Landing legs for a quadcopter of about 0.75 kg. Each leg is a pair of your plates, 25 mm apart, with a brace and a foot spacer between them. Take u outward from the craft's centre and z up from the floor.

The centre plate lies from z = 62 to 64 and has a slot for each leg plate, 1.7 mm wide, from u = 34.9 to 44.3. The brace, 1.5 mm thick, crosses at u = 60 with a tenon 4 mm high centred on z = 55; one screw pulls it up against the centre plate. The foot spacer, 6 mm across with M3 ends, sits at u = 89, z = 3.5.

The battery hangs inboard: stay clear of u < 50 below z = 50. A flat drop of 0.15 m onto stone puts about 225 N on a pair, and it must spring back. Legs do get bent, so pupils must be able to change one quickly. 4,800 plates a year.

A leg that springs back and comes off with one screw can be a flat hook: 1.5 mm aluminium 7075-T6, laser-cut, tumbled and anodised.

The hook has a 6 mm neck and a 3 mm nose. It goes up through the slot and slides inward, so the nose lies on the centre plate while the shoulder bears under it. The brace's screw then locks it. Round reliefs of 0.85 mm radius ease the two loaded corners of the hook.

From there the shank slants out to a rounded foot of 3.5 mm radius, and its upper part stays above z = 50 where the battery is near. A long window splits the shank into two thin strips. They flex, which lowers the landing force. By estimate a pair springs back from 260 N, still to be tested. The brace's tenon sits in a slot of 1.7 × 4.15 mm.

The part in CadQuery (millimetres):

```python
"""Leg. Lies flat: x is u, y the height over the floor. Its hook lies on the centre plate, and its shoulder and the brace bear under it."""

import math
import cadquery as cq

M3_CLEAR = 3.2
PLATE = 1.5
LOWER_T = 2.0
SLOT_PLAY = 0.2
LEAD_IN = 0.4
SLOT_W = PLATE + SLOT_PLAY
RELIEF_R, RELIEF_OUT = 0.85, 0.55  # round relief at a loaded root
LOWER_Z = 62.0
ARM_Z = LOWER_Z + LOWER_T
FOOT_U = 89.0
FOOT_R = 3.5
LEG_INNER_TOP, LEG_OUTER_TOP, LEG_SHOULDER = (56.0, 54.0), (64.5, 59.5), 51.0
HOOK_U, HOOK_NECK, HOOK_NOSE, HOOK_LOW, HOOK_HIGH, HOOK_PLAY = 35.0, 6.0, 3.0, 56.0, 6.5, 0.15
LEG_HOLE = (64.5, 47.5)
LEG_WINDOW = [(64.3, 44), (69.2, 44), (84.6, 12), (82.8, 11)]
BRACE_U = 60.0
TENON, TENON_Z, TENON_PLAY = 4.0, 55.0, 0.15


def reliefs(roots):
    """Centres of dog-bone reliefs; each root is a corner and the diagonal that points into the air."""
    return [(x + dx * RELIEF_OUT, y + dy * RELIEF_OUT) for x, y, dx, dy in roots]


lean = math.atan2(FOOT_U - LEG_HOLE[0], LEG_HOLE[1] - FOOT_R)
across = (FOOT_R * math.cos(lean), FOOT_R * math.sin(lean))
nose, heel, seat, crown = HOOK_U - HOOK_NOSE, HOOK_U + HOOK_NECK, ARM_Z + HOOK_PLAY, LOWER_Z + HOOK_HIGH

outline = [
    (FOOT_U - across[0], FOOT_R - across[1]),
    (FOOT_U + across[0], FOOT_R + across[1]),
    LEG_OUTER_TOP,
    (LEG_SHOULDER, LOWER_Z),
    (heel, LOWER_Z),
    (heel, crown),
    (nose, crown),
    (nose, seat + LEAD_IN),
    (nose + LEAD_IN, seat),
    (HOOK_U, seat),
    (HOOK_U, HOOK_LOW),
    LEG_INNER_TOP,
]
inner_top = cq.NearestToPointSelector((*LEG_INNER_TOP, PLATE / 2))
hook_corners = cq.StringSyntaxSelector("|Z and >Y") + cq.NearestToPointSelector((HOOK_U, HOOK_LOW, PLATE / 2))

foot = cq.Workplane("XY").center(FOOT_U, FOOT_R).circle(FOOT_R).extrude(PLATE)
window = cq.Workplane("XY").polyline(LEG_WINDOW).close().extrude(PLATE).edges("|Z").fillet(RELIEF_R)
root_reliefs = (
    cq.Workplane("XY")
    .pushPoints(reliefs([(heel, LOWER_Z, 1, 1), (HOOK_U, seat, -1, -1)]))
    .circle(RELIEF_R)
    .extrude(PLATE)
)
brace_slot = cq.Workplane("XY").center(BRACE_U, TENON_Z).rect(SLOT_W, TENON + TENON_PLAY).extrude(PLATE)
holes = cq.Workplane("XY").pushPoints([(FOOT_U, FOOT_R), LEG_HOLE]).circle(M3_CLEAR / 2).extrude(PLATE)

leg = (
    cq.Workplane("XY")
    .polyline(outline)
    .close()
    .extrude(PLATE)
    .edges(inner_top)
    .fillet(6)
    .edges(hook_corners)
    .fillet(2)
    .union(foot)
    .cut(root_reliefs)
    .cut(window)
    .cut(brace_slot)
    .cut(holes)
)

result = leg
```
